This is the first moving link of a painting arm. It turns on J1 and carries J2, which is square to J1, 102 mm above the link's foot face and 15 mm aside.

- J1 reducer, from below: body 115 mm across and 32.5 deep, flange 147, twelve M5 on 132. A cable tube 34 across is gripped on its axis.
- J2 reducer, from one side: the same flange and body, seated 72 mm from the middle. An 80 mm square motor behind it reaches 95 mm past the middle.
- Opposite: a hollow pivot disc, 136 across and 10 thick, six M4 on 122, its face 80 mm from the middle.
- The upper arm's inner faces are 82 mm either side.
- A stop sleeve, 22 across, stands on the base 112 mm from J1, from 3 mm below to 15 above the foot face. With J1 at zero it is 143° round from J2's offset, toward the J2 reducer's side. It must end J1's travel just past ±170°.
- A gauge blade sets each axis to zero: it enters a notch here, 4 mm wide and 5 deep, and its twin across the gap. The base's twin is 87 mm from J1, 30° round the same way as the sleeve. The upper arm's is on the pivot's side, 81 mm from J2 in the direction of J2's offset.
- Two M4 threads for the user's equipment enter the flank opposite J2's offset. They run through to the inside, so M4 x 6 button screws with threadlocker shut them while unused.

Both axes peak at 500 N m. Leads pass from J1 to the pivot. Solvent vapour outside, slight air pressure inside. 40 a year.

Two crossing drives in a closed, hollow link suit a sand casting in A356. Forty a year pay for a pattern, and cores leave the room for motor and leads. All seats are then machined.

The height between the axes is tight. J1's bore ends 34 mm above the foot, and J2's comes down to 102 − 57.5 = 44.5. The floor between is 8 mm thick, and its hole grips the cable tube.

Round J2 the body is a barrel of 82 mm radius, cut to 160 mm long, so it clears the upper arm by 2 mm on each side. The wall behind the J2 flange is 18 mm thick, for M5 threads 11 deep. At 500 N m each of twelve screws carries 500 / (12 × 0.066) = 631 N.

A 14 mm hole in the foot's flank takes a stop pin. Pin and sleeve meet when their centres are 18 mm apart: 180° − asin(18 / 112) = 170.8° each way.

CAD program (build123d, mm):

```python
"""Turret. Z runs along J1 from the base's mounting face, so the link's foot face is at Z = 283.
J2 lies along Y at X = 15 and Z = 385, with its reducer on +Y and the pivot disc on -Y."""

import math
from collections import namedtuple
from functools import cache
from build123d import *

PITCH = {3: 0.5, 4: 0.7, 5: 0.8, 6: 1, 8: 1.25, 10: 1.5, 12: 1.75}
LEAD_IN = 0.5
DRAFT, STOCK = 1.5, 3  # sand castings
PRINT = 25  # length of a core's print
Reducer = namedtuple("Reducer", "od flange pcd n m body depth face hub hub_pcd hub_n hub_m bore shaft back_pcd")
LARGE = Reducer(147, 11, 132, 12, 5, 115, 32.5, 25, 97, 72, 16, 5, 36, 44, 99)  # the cycloidal units share the outline of strain wave size 32
J2_X = 15
J2_Z = 385
UPPER_L = 200
J4_X = -45
BASE_H = 280
TURRET_Z, TURRET_FOOT_R, BARREL_R, LINK_HALF = 283, 92, 82, 80
J1_STOP_TURN = 143
TURRET_PIN = (14, 45)
TURRET_PIN_R = 72
TURRET_PIN_Z = 296
DRIVE_SEAT = 72
DRIVE_RECESS = 152
ROOM_Y = (-58, 54)  # the room inside, from one side wall to the other
TRUNNION_D = 136
TRUNNION_T = 10
TRUNNION_PCD = 122
TRUNNION_WAY = 108
Cheek = namedtuple("Cheek", "root_r end_r length inner floor rim screws")
ARM_CHEEK = Cheek(84, 80, UPPER_L, 82, 94, 110, [(0, -74), (0, 270), (73.5, 25), (-73.5, 25), (70.5, 175), (-70.5, 175)])
WAIST = 265
FOREARM_FACET = -72
WRIST_R = 66
WRIST_HALF = 77
NOSE_END = 150
Liner = namedtuple("Liner", "d tube bore length grip collar")
J1_LINER = Liner(34, 33, 30, 124, 7, 39)
NOTCH, NOTCH_R, J1_NOTCH_TURN = (14, 4, 5), {"J1": 87, "J2": 81, "J3": 81, "J4": 64, "J5": 67, "J6": 51}, 30
UP, DOWN = (Align.CENTER, Align.CENTER, Align.MIN), (Align.CENTER, Align.CENTER, Align.MAX)
CUT = Mode.SUBTRACT


def polar(r, angle):
    return r * math.cos(math.radians(angle)), r * math.sin(math.radians(angle))


def circle_of(pcd, count, start=0.0):
    """Points of a bolt circle."""
    return [polar(pcd / 2, start + 360 * k / count) for k in range(count)]


def shifted(points, a, b):
    return [(u + a, v + b) for u, v in points]


def on(way, level, points=((0, 0),)):
    """Places on the face at that level which looks along way ("+X" to "-Z"); points give the other two coordinates."""
    k = "XYZ".index(way[1])
    out = tuple((1 if way[0] == "+" else -1) * (i == k) for i in range(3))
    return [Location(Plane((*p[:k], level, *p[k:]), (0, 1, 0) if k == 0 else (1, 0, 0), out)) for p in points]


def at(way, level, point=(0, 0)):
    return on(way, level, [point])[0]


def rod(d, z0, z1, place=Location(), mode=Mode.ADD):
    with Locations(place * Pos(0, 0, z0)):
        Cylinder(d / 2, z1 - z0, align=UP, mode=mode)


def block(x0, x1, y0, y1, z0, z1, mode=Mode.ADD):
    with Locations((x0, y0, z0)):
        Box(x1 - x0, y1 - y0, z1 - z0, align=Align.MIN, mode=mode)


def holes(places, d, depth):
    with Locations(*places):
        Cylinder(d / 2, depth, align=DOWN, mode=CUT)


def tapped(places, m, depth):
    """Blind threads, drilled three pitches deeper."""
    holes(places, m, depth)
    holes(places, m - PITCH[m], depth + 3 * PITCH[m])


def outline(points, radius=0.0):
    """A polygon with rounded corners."""
    area = sum(a[0] * b[1] - a[1] * b[0] for a, b in zip(points, [*points[1:], points[0]]))
    with BuildSketch() as sketch:
        Polygon(*(points if area > 0 else points[::-1]), align=None)
        if radius:
            fillet(sketch.vertices(), radius)
    return sketch.sketch


def spun(points, place=Location(), mode=Mode.ADD):
    """A body of revolution about the place's z, from (radius, z) corners."""
    add(place * Solid.revolve((Plane.XZ * outline(points)).face(), 360, Axis.Z), mode=mode)


def seat(place, d, depth):
    """A bore with a lead-in."""
    spun([(0, 0), (d / 2 + LEAD_IN, 0), (d / 2, -LEAD_IN), (d / 2, -depth), (0, -depth)], place, CUT)


def slots(place, points, length, width, depth, turn=0):
    with BuildSketch() as sketch:
        with Locations(*points):
            SlotOverall(length, width, rotation=turn)
    extrude(place * sketch.sketch, -depth, mode=CUT)


def drawn(profile, half, edge=0.0, back=None):
    """A cast body: an outline in X and Z, drawn with draft to both sides of the parting at Y = 0."""
    with BuildPart() as cast:
        extrude(Plane.XZ * profile, back or half, taper=DRAFT)
        add(mirror(extrude(Plane.XZ * profile, half, taper=DRAFT, mode=Mode.PRIVATE), Plane.XZ, mode=Mode.PRIVATE))
        if edge:
            faces = cast.faces().sort_by(Axis.Y)
            fillet(faces[0].edges() + faces[-1].edges(), edge)
    return cast.part


def core_print(place, d, z0, z1):
    """A round neck of a core that runs out into its print, tapered to leave the sand."""
    slope = math.tan(math.radians(2))
    spun([(0, z0), (d / 2, z0), (d / 2 - slope * (z1 - z0), z1), (0, z1 + slope * d / 2)], place)


def flange_holes(reducer):
    return circle_of(reducer.pcd, reducer.n, 180 / reducer.n)


def span(x0, x1, z0, z1, radius=0.0):
    return outline([(x0, z0), (x1, z0), (x1, z1), (x0, z1)], radius)


RIDGE = STOCK + 2.5  # machining stock at the parting, where the draft adds to it
TURRET_CORNER = (TURRET_FOOT_R + 2, TURRET_Z - RIDGE)
CHEEK_LEAN = math.degrees(math.asin((ARM_CHEEK.root_r - ARM_CHEEK.end_r) / UPPER_L))


def flank_angle(side):
    """Where the turret's flank on +X (side 1) or -X (side -1) runs into its barrel."""
    away = Vector(side * TURRET_CORNER[0] - J2_X, TURRET_CORNER[1] - J2_Z)
    return math.degrees(math.atan2(away.Y, away.X) + side * math.acos(BARREL_R / away.length))


NOTCHES = {
    "Base": [Rot(0, 0, J1_NOTCH_TURN) * at("+Z", BASE_H, (NOTCH_R["J1"], 0))],
    "Turret": [Rot(0, 0, J1_NOTCH_TURN) * at("-Z", TURRET_Z, (NOTCH_R["J1"], 0)), at("-Y", -LINK_HALF, (J2_X + NOTCH_R["J2"], J2_Z))],
    "Cable cheek": on("+Y", -ARM_CHEEK.inner, [(NOTCH_R["J2"], 0), (NOTCH_R["J3"], UPPER_L)]),
    "Elbow": on("-Y", -LINK_HALF, [(NOTCH_R["J3"], 0)]),
    "Neck": on("+Z", WAIST, [(J4_X + NOTCH_R["J4"], 0)]),
    "Forearm": on("-Z", WAIST + 1, [(NOTCH_R["J4"], 0)]),
    "J6 cheek": on("+Y", -LINK_HALF, [(NOTCH_R["J5"], 0)]),
    "Wrist": on("-Y", -WRIST_HALF, [(NOTCH_R["J5"], 0)]),
    "Nose": on("+Z", NOSE_END, [(NOTCH_R["J6"], 0)]),
}
SPARE_THREADS = {
    "Base": on("+Z", BASE_H, [(-95, -84), (-95, 84)]),
    "Turret": [Pos(J2_X, 0, J2_Z) * Rot(0, -flank_angle(-1), 0) * Pos(BARREL_R, 0, 0) * Rot(0, 0, -DRAFT) * p for p in on("+X", 0, [(-48, 4), (-48, 20)])],
    "Drive cheek": [Rot(0, CHEEK_LEAN, 0) * at("-X", -ARM_CHEEK.root_r, (100, 160))],
    "Forearm": [Pos(FOREARM_FACET, 0, 416) * Rot(0, 0, -side * DRAFT) * at("-X", 0, (side * 36, 0)) for side in (-1, 1)],
    "Wrist": [Rot(0, turn, 0) * at("-X", -WRIST_R, (38, 0)) for turn in (0, -25)],
}
TURRET_PIN_SEAT = Rot(0, 0, J1_STOP_TURN) * at("-X", -TURRET_PIN_R, (0, TURRET_PIN_Z))


def datum_notches(piece):
    for place in NOTCHES[piece]:
        slots(place, [(0, 0)], *NOTCH)


def drive_prints(centre):
    """The cored ways for a drive cartridge on +Y and a trunnion on -Y."""
    core_print(at("+Y", 0, centre), LARGE.body - 2 * STOCK, ROOM_Y[1] - 8, LINK_HALF + PRINT)
    core_print(at("-Y", 0, centre), TRUNNION_WAY - 2 * STOCK, -ROOM_Y[0] - 8, LINK_HALF + PRINT)


def drive_seats(centre):
    holes(on("+Y", LINK_HALF, [centre]), DRIVE_RECESS - 2, LINK_HALF - DRIVE_SEAT)
    seat(at("+Y", DRIVE_SEAT, centre), LARGE.body, DRIVE_SEAT - ROOM_Y[1] + 1)
    tapped(on("+Y", DRIVE_SEAT, shifted(flange_holes(LARGE), *centre)), LARGE.m, 11)
    floor = LINK_HALF - TRUNNION_T
    seat(at("-Y", -LINK_HALF, centre), TRUNNION_D, TRUNNION_T)
    holes(on("-Y", -floor, [centre]), TRUNNION_WAY, floor + ROOM_Y[0] + 1)
    tapped(on("-Y", -floor, shifted(circle_of(TRUNNION_PCD, 6), *centre)), 4, 8)


@cache
def turret_skin():
    foot, low = TURRET_CORNER
    left, right = shifted([polar(BARREL_R, flank_angle(side)) for side in (-1, 1)], J2_X, J2_Z)
    with BuildSketch() as profile:
        with BuildLine():
            Polyline(left, (-foot, low), (foot, low), right)
            ThreePointArc(right, (J2_X, J2_Z + BARREL_R), left)
        make_face()
    with BuildPart() as skin:
        add(drawn(profile.sketch, LINK_HALF + STOCK, 8))
        with BuildSketch(Plane.XZ):  # the round foot flares into the barrel
            with BuildLine():
                Polyline((150, J2_Z + 10), (150, J2_Z + 100), (0, J2_Z + 100), (0, low - 1), (TURRET_FOOT_R - 2, low - 1))
                TangentArc((TURRET_FOOT_R - 2, low - 1), (150, J2_Z + 10), tangent=(0.2, 1))
            make_face()
        revolve(axis=Axis.Z, mode=Mode.INTERSECT)
    return skin.part


TURRET_FLOOR = TURRET_Z + LARGE.depth + 1.5


@cache
def turret_core():
    with BuildSketch() as profile:
        with Locations((J2_X, J2_Z)):
            Circle(BARREL_R - 8)
        add(span(-100, 120, TURRET_Z, TURRET_FLOOR + 1 + J1_LINER.grip), mode=CUT)
    with BuildPart() as core:
        add(drawn(profile.sketch, ROOM_Y[1], 3, -ROOM_Y[0]))
        drive_prints((J2_X, J2_Z))
    return core.part


@cache
def turret_foot_core():
    with BuildPart() as core:
        core_print(at("-Z", TURRET_FLOOR - STOCK), LARGE.body - 2 * STOCK, 0, LARGE.depth + 2 * PRINT)
    return core.part


with BuildPart() as turret:
    add(turret_skin())
    add([turret_core(), turret_foot_core()], mode=CUT)
    block(-200, 200, -LINK_HALF, LINK_HALF, TURRET_Z, 600, Mode.INTERSECT)
    drive_seats((J2_X, J2_Z))
    seat(at("-Z", TURRET_Z), LARGE.body, TURRET_FLOOR - TURRET_Z)
    holes(on("-Z", TURRET_FLOOR), J1_LINER.d + 6, 1)
    holes(on("-Z", TURRET_FLOOR), J1_LINER.d, J1_LINER.grip + 4)
    tapped(on("-Z", TURRET_Z, flange_holes(LARGE)), LARGE.m, 11)
    rod(TURRET_PIN[0], -1, TURRET_PIN[1], TURRET_PIN_SEAT, CUT)
    holes(SPARE_THREADS["Turret"], 4, 13)
    datum_notches("Turret")

result = turret.part
```
